How does a user change two AAA cells in a pocket tester without tools? This part closes the tube's rear end and must come free with at most 15 N of thumb force. From the tube's end face, the mouth measures 22.4 x 12 mm and narrows inward at 0.5°. Above it, the root of a pocket clip begins 2 mm inside and has a tunnel 7 mm wide, its ceiling 12 mm above the axis, with a window 5 mm wide from 5 to 9 mm inside; the window's end faces lean by 12°. The part carries a brass contact, 19.7 x 8.5 x 0.4 mm, lying 8.8 mm inside, with a 4 mm wide barb standing 0.4 mm out of each long side. Through it two springs push outward with 6.5 N, and in a 1 m fall the cells strike it 5.3 mm either side of the middle. At most 25 mm may stand behind the tube; 50,000 a year.

The cap is one ABS injection moulding with its own spring tab, so the latch costs no extra piece. A core forms the hollow and two side slides the gap under the tab. The slides also form the hook's raked face, which overhangs by 0.2 mm and would catch on the upper mould half.

The spigot, 21.9 x 11.6 mm with a chamfered lead, guides it into the tube. The tab is 1.6 mm thick, and its hook rises about 1 mm into the window. The hook's face is raked by 12°, so the springs draw it in. The cap's shoulder stands 0.4 mm off the tube: room to latch, and a stop that takes a fall. A fin below limits how far the tab bends.

The contact's barbs snap into windows in the middle of the long walls, where these give most. Behind the contact, a rib 0.9 mm thick under each cell keeps it from dishing.

The release force decides where the thumb ribs sit, for they lead the thumb. With the middle rib 10 mm from the cap's outer end, I estimate 25 N on it, 10 N over the 15 N limit. So it sits 5 mm further forward (RIB_X = 15): there each newton moves the hook about 2.2 times as far, and the middle rib needs about 25 / 2.2 = 11 N. A thumb's pad covers all three ribs, 7.5 mm from end to end, so its force centres on the middle one; on the rear rib alone, release would still take about 25 / 1.4 = 18 N. With the cap pushed fully in, the front rib ends 1.3 mm short of the clip's root.

CAD program (CadQuery, mm):

```python
"""Battery cap.

x runs along the pen from the cap's outer end into the tube (the body), whose end face is at x = BODY_X = 18.5.
z = 0 is the tube's axis, and the clip is on the +z side.
"""

import math
import cadquery as cq

POCKET_DRAFT = 7
DRAFT = 0.5
BODY_X = 18.5
CLIP_X = 20.5
CLIP_ROOT = 8.5
CLIP_Z = 13.2
TUNNEL_W = 7
WINDOW_X = 23.5
WINDOW_W = 5
CAP_W, CAP_H, CAP_R, CAP_EDGE = 23.5, 13.2, 5, 4
CAP_L = 28.7
CAP_WALL = 2.2
SPIGOT = (21.9, 11.6, 4.8)
LEAD_L = 1.2
LEAD_IN = 0.5
TAB_W, TAB_T, TAB_Z, TAB_R, TAB_FOOT, TAB_ROOT = 9.3, 1.6, 11.9, 5.5, 2, 2.8
TAB_END = 26.4
HOOK_H = 1.15
HOOK_RAKE = 12
HOOK_PLAY = 0.4
STOP_X = 9
STOP_END = 15
STOP_T = 1.2
RIB_X, RIB_PITCH, RIB_L, RIB_W, RIB_H = 15, 3, 6.6, 1.5, 0.4
LINK_X, LINK_W, LINK_H, LINK_R = 27.3, 19.7, 8.5, 3.6
BARB_W = 4
BARB_L = 0.4
BACKING_Y, BACKING_W, BACKING_T = 6.5, 8, 0.9
SHOULDER_X = BODY_X - HOOK_PLAY


def slope(angle):
    return math.tan(math.radians(angle))


def rounded(length, width, corner):
    """A rectangle with round corners."""
    return cq.Sketch().rect(length, width).vertices().fillet(corner)


def plug(x, y, length, width, corner, z0, z1, edge, taper=POCKET_DRAFT):
    """A block with round corners that narrows from z0 to a rounded end at z1."""
    block = cq.Workplane("XY").placeSketch(rounded(length, width, corner)).extrude(abs(z1 - z0), taper=taper)
    if edge > 0:
        block = block.faces(">Z").edges().fillet(edge)
    if z1 < z0:
        block = block.rotate((0, 0, 0), (1, 0, 0), 180)
    return block.translate((x, y, z0))


def drafted(x0, x1, width, height, corner, edge=0):
    """A bar along the pen that narrows by the draft from x0 to x1, where it has these sizes."""
    flare = abs(x1 - x0) * slope(DRAFT)
    bar = plug(0, 0, height + 2 * flare, width + 2 * flare, corner + flare, x0, x1, edge, taper=DRAFT)
    return bar.rotate((0, 0, 0), (0, 1, 0), 90)


def cone(x0, x1, width, height, corner, step):
    """A lead-in along the pen that narrows by step a side from x0 to x1, where it has these sizes."""
    taper = math.degrees(math.atan(step / abs(x1 - x0)))
    bar = plug(0, 0, height + 2 * step, width + 2 * step, corner + step, x0, x1, 0, taper=taper)
    return bar.rotate((0, 0, 0), (0, 1, 0), 90)


def cap_room():
    """The cap's hollow, with a seat for the contact's ends, a rib that backs it under each cell, and a lead-in for its barbs."""
    room = drafted(LINK_X, CAP_WALL, LINK_W - 1.7, LINK_H - 0.4, LINK_R - 0.2, 1.5)
    backing = drafted(0, LINK_X, BACKING_W, BACKING_T, 0.3)
    for y in (-BACKING_Y, BACKING_Y):
        room = room.cut(backing.translate((0, y, 0)))
    return (
        room
        .union(drafted(CAP_L, LINK_X, LINK_W + 0.2, LINK_H + 0.2, LINK_R + 0.1))
        .union(cone(CAP_L, CAP_L - 0.7, LINK_W - 0.8, LINK_H + 0.1, LINK_R, BARB_L))
    )


def upright(points, width):
    """A plate of this width across the pen, with its outline given in x and z."""
    return cq.Workplane("XZ", origin=(0, width / 2, 0)).polyline(points).close().extrude(width)


under, top = TAB_Z - TAB_T, TAB_Z + HOOK_H
tab = upright(
    [(0, TAB_FOOT), (TAB_R, TAB_FOOT), (TAB_R, CAP_H / 2), (TAB_ROOT, CAP_H / 2), (TAB_ROOT, under - 0.1),
     (TAB_END, under + 0.1), (TAB_END, TAB_Z - 0.3), (TAB_END - 2, TAB_Z), (0.4, TAB_Z)],
    2 * TAB_W,
)
for (x, z), radius in (((0.4, TAB_Z), TAB_R), ((TAB_ROOT, under - 0.1), 2.6), ((TAB_ROOT, CAP_H / 2), 0.9)):
    tab = tab.edges(cq.selectors.NearestToPointSelector((x, 0, z))).fillet(radius)

tab_x = CLIP_X - 2 * HOOK_PLAY
tip_w = TUNNEL_W - 0.3
tab = tab.intersect(
    cq.Workplane("XY", origin=(0, 0, TAB_FOOT))
    .polyline([
        (tab_x - 2 * CLIP_X, -TAB_W / 2), (tab_x, -TAB_W / 2),
        (tab_x, -tip_w / 2), (tab_x + CLIP_ROOT, -tip_w / 2),
        (tab_x + CLIP_ROOT, tip_w / 2), (tab_x, tip_w / 2),
        (tab_x, TAB_W / 2), (tab_x - 2 * CLIP_X, TAB_W / 2),
    ])
    .close()
    .extrude(TAB_Z, taper=1)
)

# the head, whose shoulder stops against the body's end
cap = (
    cq.Workplane("YZ")
    .placeSketch(rounded(CAP_W, CAP_H, CAP_R))
    .extrude(SHOULDER_X)
    .faces("<X").edges().fillet(CAP_EDGE)
)

# the spigot, with a lead-in at its end
spigot_w, spigot_h, spigot_r = SPIGOT
lead_step = (CAP_L - SHOULDER_X) * (LEAD_IN / LEAD_L + slope(DRAFT))
spigot = drafted(SHOULDER_X, CAP_L, *SPIGOT).intersect(
    cone(SHOULDER_X, CAP_L, spigot_w - 2 * LEAD_IN, spigot_h - 2 * LEAD_IN, spigot_r - LEAD_IN, lead_step)
)
cap = cap.union(spigot).union(tab)

# the hook, raked so that the cells' springs draw it into the window
heel, crest = ((WINDOW_X + (CLIP_Z - z) * slope(HOOK_RAKE), z) for z in (under + 0.5, top))
cap = cap.union(upright(
    [heel, (TAB_END, under + 0.5), (TAB_END, TAB_Z - 0.3), (crest[0] + 0.5, top), crest],
    WINDOW_W - 1,
))

# a fin that stops the pressed tab
cap = cap.union(upright(
    [(STOP_X, CAP_H / 2), (STOP_END, CAP_H / 2), (STOP_END, under - 1.2), (STOP_X, under - 0.7)],
    STOP_T,
))

# thumb ribs, well forward on the tab, where a light press frees the hook
for x in (RIB_X - RIB_PITCH, RIB_X, RIB_X + RIB_PITCH):
    cap = cap.union(plug(x, 0, RIB_W, RIB_L, 0.7, TAB_Z - 0.1, TAB_Z + RIB_H, 0.3))

cap = cap.cut(cap_room())

# windows for the contact's barbs, in the middle of the long walls, which give
cap = cap.cut(cq.Workplane("XY", origin=(LINK_X - 0.05, 0, 0)).box(1.1, BARB_W + 0.4, CAP_H))

result = cap
```
